The lower leg of an exoskeleton is a 22 mm aluminium tube, 3 mm in the wall, outside the user's leg. This part carries the shin brace from it. The datum is the tube's axis at the brace's mid height: x forward, y toward the shin, z up.

The brace ends in a plate whose front face lies at x = 75, with M4 threads at y = 84 and 98, z = 0. Behind the plate is a shell round the shin. Its outside reaches x = 70 in front and y = 31 at the near flank, with 44 mm corners. Straps cross the shell from 37 mm above and below the datum.

When the knee drive peaks, the shin presses with 650 N fore or aft at y = 91. The joint to the tube is permanent and must not turn. One per leg, left and right: 50 a year.

The arm must reach round the shell and stay between the straps. It leaves a 44 mm high collar and tapers to 20 mm in front. Its inner and outer curves have different centres, so it thins from about 13 mm near the collar to 8 mm at the plate, as the moment falls.

The highest stress is in the bend, about 66 mm from the load's line: 650 × 66 = 43 N m on a section of 20 × 9.4 mm, or 146 MPa. 7075-T6 suits that.

The load also twists the collar with 59 N m. A slit clamp could slip, so the collar is closed, bonded to the tube and pinned by two 6 mm dowels. At the tube's surface they carry 2.7 kN each.

Above and below are alike, so one piece, turned over, serves the other leg. The bore therefore has a 0.5 mm lead at either end: with one at the upper end only, the turned piece would go onto its tube sharp edge first, with just 0.025 mm of room a side, and could scrape off the adhesive. It is milled from both edges, and the cross holes are drilled in a jig. Two 7 mm holes pass through its root.

CAD program (build123d, mm):

```python
"""Shin arm. Reaches from the shank tube round to the front of the shin. Its closed collar is bonded and pinned to the tube."""

import math
from build123d import *

X, Y, Z = Vector(1, 0, 0), Vector(0, 1, 0), Vector(0, 0, 1)
CUT = Mode.SUBTRACT
BOND = 0.05
TIGHT = {d: d - 0.02 for d in (4, 5, 6, 8)}  # reamed under size, where an m6 dowel must stay in
CLEAR = {2: 2.4, 2.5: 2.9, 3: 3.4, 4: 4.5, 5: 5.5, 6: 6.6}
TUBE_D = 22
CUFF_X = 10
CUFF_Y = 91
CUFF_R = 58.5
SHELL_T = 3
SHIN_PLATE_T = 5
SHIN_ARM_T = 8
SHIN_PLATE_X = CUFF_X + CUFF_R + SHELL_T / 2
SHIN_ARM_SCREWS = (-7, 7)
SHIN_ARM_HOLES = [(26, -9), (26, 9)]
SHIN_COLLAR_D, SHIN_PIN_D, SHIN_PINS = 33, 6, (-12, 12)


def polar(r, angle, about=(0, 0)):
    return about[0] + r * math.cos(math.radians(angle)), about[1] + r * math.sin(math.radians(angle))


def heading(a, b):
    return math.degrees(math.atan2(b[1] - a[1], b[0] - a[0]))


def trace(points, closed=False):
    """Lines through points (x, y) or (x, y, corner radius)."""
    spots, corners, edges = [Vector(p[0], p[1]) for p in points], [], []
    for k, p in enumerate(spots):
        if len(points[k]) == 2:
            corners.append((p, None, p))
            continue
        a, b, r = (spots[k - 1] - p).normalized(), (spots[(k + 1) % len(spots)] - p).normalized(), points[k][2]
        half = math.acos(a.dot(b)) / 2
        corners.append((p + a * r / math.tan(half), p + (a + b).normalized() * (r / math.sin(half) - r), p + b * r / math.tan(half)))
    for k, (start, middle, end) in enumerate(corners):
        if middle is not None:
            edges.append(Edge.make_three_point_arc(start, middle, end))
        if closed or k + 1 < len(corners):
            edges.append(Edge.make_line(end, corners[(k + 1) % len(corners)][0]))
    return edges


def outline(*points):
    return Face(Wire(trace(points, True)))


def belt(*circles):
    """The outline that runs anticlockwise round circles (x, y, r); a negative r is a hollow."""
    runs, edges = [], []
    for a, b in zip(circles, circles[1:] + circles[:1]):
        normal = heading(a, b) - math.degrees(math.acos((a[2] - b[2]) / math.dist(a[:2], b[:2])))
        runs.append((polar(a[2], normal, a), polar(b[2], normal, b), normal))
    for k, c in enumerate(circles):
        sweep_angle = (runs[k][2] - runs[k - 1][2]) % 360 - 360 * (c[2] < 0)
        edges += [Edge.make_three_point_arc(runs[k - 1][1], polar(c[2], runs[k - 1][2] + sweep_angle / 2, c), runs[k][0]), Edge.make_line(*runs[k][:2])]
    return Face(Wire(edges))


def plan(face, z0, z1, mode=Mode.ADD):
    extrude(Plane.XY.offset(z0) * face, z1 - z0, dir=Z, mode=mode)


def side(face, y0, y1, mode=Mode.ADD):
    extrude(Plane.XZ.offset(-y0) * face, y1 - y0, dir=Y, mode=mode)


def lathe(profile, at=(0, 0, 0), along=Z, mode=Mode.ADD):
    """Revolves points (diameter, height) or (diameter, height, corner radius) about an axis."""
    place = Plane(at, z_dir=along).location
    revolve(place * (Plane.XZ * outline(*[(d / 2, *rest) for d, *rest in profile])), Axis(at, along), mode=mode)


def bore(at, along, d, depth, lead=0):
    lathe([(0, 0), *([(d + 2 * lead, 0)] if lead else []), (d, lead), (d, depth), (0, depth)], at, along, CUT)


def countersunk(at, along, m, depth):
    head = 2.24 * m
    lathe([(0, 0), (head, 0), (CLEAR[m], (head - CLEAR[m]) / 2), (CLEAR[m], depth), (0, depth)], at, along, CUT)


x, end = SHIN_PLATE_X + SHIN_PLATE_T, CUFF_Y + 14
face = x + SHIN_ARM_T
with BuildPart() as arm:
    plan(belt((0, 0, SHIN_COLLAR_D / 2), (22, -12, -8), (face - 53, 49, 53), (face - 1, end - 1, 1), (x + 1, end - 1, 1), (x - 42, 51, -42), (18.5, 17, -8)), -22, 22)
    for way in (-1, 1):
        side(outline((18, way * 22), (54, way * 10, 40), (100, way * 10), (100, way * 30), (18, way * 30)), -20, 120, CUT)
        bore((0, 0, way * 22), -way * Z, TUBE_D + BOND, 22, 0.5)  # a lead at either end, as the piece is turned over for the other leg
    for z in SHIN_PINS:
        bore((0, -SHIN_COLLAR_D / 2, z), Y, TIGHT[SHIN_PIN_D], SHIN_COLLAR_D / 2)
    for hole_x, z in SHIN_ARM_HOLES:
        bore((hole_x, -10, z), Y, 7, 22)
    for y in SHIN_ARM_SCREWS:
        countersunk((face, CUFF_Y + y, 0), -X, 4, SHIN_ARM_T)

result = arm.part
```
